The wrist of a welding robot hangs between two cheeks. A gear in one cheek drives and locates it. Your part supports it at the other cheek and lets two Ø4 leads through on the axis while the wrist swings ±120°.

Depths count inward from the cheek's outer face:

- 0 to 12: the cheek's bore, Ø38. Round it are four M3 threads on Ø46, and six M8 plugs on Ø62 that must stay reachable.
- 15 to 19: a 38 × 48 × 4 lip seal in the wrist.
- 20 to 27: a 25 × 37 × 7 ball bearing, whose outer ring floats in the wrist.

The part goes in last, from outside, with the bearing already on it, through the seal. It bears 500 N across the axis at most. Grease inside, dust outside. 1,500 a year.

This is a stepped hollow pin, turned from C45. A lip seal runs on it, so it is steel, blackened against rust.

The bearing's seat is Ø25.01, a light press. A Ø28 shoulder, 0.5 mm long, stops the inner ring without touching the rest of the bearing. The main diameter is 37.97. It fits the cheek's bore with 0.03 mm of play and is also the seal's track. The bearing, at Ø37, passes through the seal first. A short cone from Ø36 then opens the lip so that it isn't cut.

The Ø53 flange is 3 mm thick, holds four M3 screws and stops 0.5 mm short of the M8 plugs.

The Ø18 bore gives the leads room to twist, and its mouths have 1 mm chamfers. At the bearing's shoulder 500 N × 3.5 mm = 1.75 N·m on 1,120 mm³ is under 2 MPa.

CAD program (FreeCAD, mm):

```python
"""Pivot of J5, the axis on which the wrist swings. Z points outward along it; the cheek's outer face is at z = 44, so z = 44 - depth."""

import math

import FreeCAD as App
import Part
from FreeCAD import Vector

LEAD_IN = 0.5
SEAT_PLAY = 0.03
CLEARANCE = {3: 3.4, 4: 4.5, 5: 5.5, 6: 6.6, 8: 9, 10: 11, 12: 13.5, 16: 18}
BEARING_6805 = (25, 37, 7)
FORK_LEFT = 44
PIVOT_SCREWS = (3, 4, 46)
PIVOT_SEAT = 38
PIVOT_BEARING_Y = 17


def ring(d, count, start=0, at=(0, 0)):
    turns = [math.radians(start + 360 * k / count) for k in range(count)]
    return [(at[0] + d / 2 * math.cos(t), at[1] + d / 2 * math.sin(t)) for t in turns]


def bolts(pattern, start=0, at=(0, 0)):
    return ring(pattern[2], pattern[1], start, at)


def half_section(profile):
    """The section to revolve about Z, from corners (diameter, z)."""
    points = [Vector(d / 2, 0, z) for d, z in profile]
    return Part.Face(Part.makePolygon(points + points[:1]))


PIVOT_SPOTS = bolts(PIVOT_SCREWS, 45)


def steps(*runs, edge=LEAD_IN, inside=False):
    """A stepped profile from (diameter, from, to) runs, chamfered at both ends."""
    points = list(dict.fromkeys(p for d, a, b in runs for p in ((d, a), (d, b))))
    out = 2 * edge * (1 if inside else -1)
    (d0, z0), (d1, z1) = points[0], points[-1]
    return [(d0 + out, z0), (d0, z0 + edge), *points[1:-1], (d1, z1 - edge), (d1 + out, z1)]


def bored(*runs, edge=LEAD_IN):
    return steps(*runs, edge=edge, inside=True)


PIVOT_FLANGE, PIVOT_BORE = 3, 18
PIVOT_SHOULDER = PIVOT_BEARING_Y + BEARING_6805[2]

outside = steps(
    (BEARING_6805[0] + 0.01, PIVOT_BEARING_Y, PIVOT_SHOULDER),
    (28, PIVOT_SHOULDER, PIVOT_SHOULDER + 0.5),
    (PIVOT_SEAT - 2, PIVOT_SHOULDER + 0.5, PIVOT_SHOULDER + 0.5),
    (PIVOT_SEAT - SEAT_PLAY, PIVOT_SHOULDER + 2, FORK_LEFT),
    (53, FORK_LEFT, FORK_LEFT + PIVOT_FLANGE),
)
bore = bored((PIVOT_BORE, PIVOT_BEARING_Y, FORK_LEFT + PIVOT_FLANGE), edge=1)
piece = half_section([*outside, *reversed(bore)]).revolve(Vector(0, 0, 0), Vector(0, 0, 1), 360)

# screw holes
holes = [
    Part.makeCylinder(CLEARANCE[PIVOT_SCREWS[0]] / 2, PIVOT_FLANGE + 1, Vector(x, y, FORK_LEFT - 0.5))
    for x, y in PIVOT_SPOTS
]

result = piece.cut(holes)
Part.show(result)
```
